A robot's gripper hangs on the round horn of its wrist servo, and this part joins the two. The datum is the horn's face and axis. The horn is 20 mm across with four M2 threads on a 14 mm circle; its centre screw's head is 5.6 mm across and stands 0.9 mm proud. The gripper's 2 mm plate stands upright with its middle plane on the axis and its lower edge 2.5 mm above the horn. It has two M3 holes, 5 mm either side of the axis and 6.5 mm up. The gripper and its load bend the joint with 0.15 N m, and the servo can twist it with 0.6 N m. One goes into each of 1,500 robots a year.

I need a flat disc and an upright lug, close together. In a bent angle, the M2 screw's head would sit on the bend: it clears the lug by only 1 mm. So I mill the foot from aluminium 6061-T6 on a five-axis machine in two set-ups, the second for the recess below, with a sharp inner corner, and anodise it black.

The disc is 20 mm across like the horn and 2.5 mm thick, which brings it up to the plate's edge. Two 2.2 mm holes, in front of the lug and behind it, take the M2 screws; at 0.6 N m each carries 0.6 / 0.014 = 43 N. A recess of 6.4 mm, 1.5 mm deep, clears the centre screw's head.

The lug begins 1 mm off the axis, so the plate stands central. It is 3 mm thick and 18 mm wide, nearly the full chord of the disc there. Through its two 3.2 mm holes, 0.15 N m gives about 9 MPa.

CAD program (CadQuery, mm):

```python
"""Gripper foot."""

from math import cos, radians, sin
import cadquery as cq

SHEET = 2  # thickness of the gripper's plate
CLEAR = {2: 2.2, 2.5: 2.7, 3: 3.2, 4: 4.3}  # close clearance holes, by thread
HUB_CIRCLE = 14
HORN_D = 20
HORN_RECESS_D, HORN_RECESS = 6.4, 1.5  # the foot's recess: diameter and depth
FOOT_DISC_T, LUG_W, LUG_T, LUG_H, LUG_CORNER = 2.5, 18, 3, 10.5, 3
LUG_SCREW_PITCH, LUG_SCREW_H = 10, 6.5
PIN_PITCH = 2.54


def polar(radius, angle):
    return radius * cos(radians(angle)), radius * sin(radians(angle))


def circle_of(diameter, count=4, start=0):
    return [polar(diameter / 2, start + 360 * k / count) for k in range(count)]


def row(count, x=0, y=0, pitch=PIN_PITCH):
    return [(x + (k - (count - 1) / 2) * pitch, y) for k in range(count)]


lug = (
    cq.Workplane("XZ")
    .workplane(offset=SHEET / 2)
    .moveTo(0, LUG_H / 2)
    .rect(LUG_W, LUG_H)
    .extrude(LUG_T)
    .edges("|Y and >Z")
    .fillet(LUG_CORNER)
    .faces("<Y")
    .workplane(origin=(0, 0, 0))
    .pushPoints(row(2, 0, LUG_SCREW_H, LUG_SCREW_PITCH))
    .hole(CLEAR[3])
)

recess = cq.Workplane("XY").circle(HORN_RECESS_D / 2).extrude(HORN_RECESS)

foot = (
    cq.Workplane("XY")
    .circle(HORN_D / 2)
    .pushPoints(circle_of(HUB_CIRCLE, 2, 90))
    .circle(CLEAR[2] / 2)
    .extrude(FOOT_DISC_T)
    .union(lug)
    .cut(recess)  # over the horn screw's head
)

result = foot
```
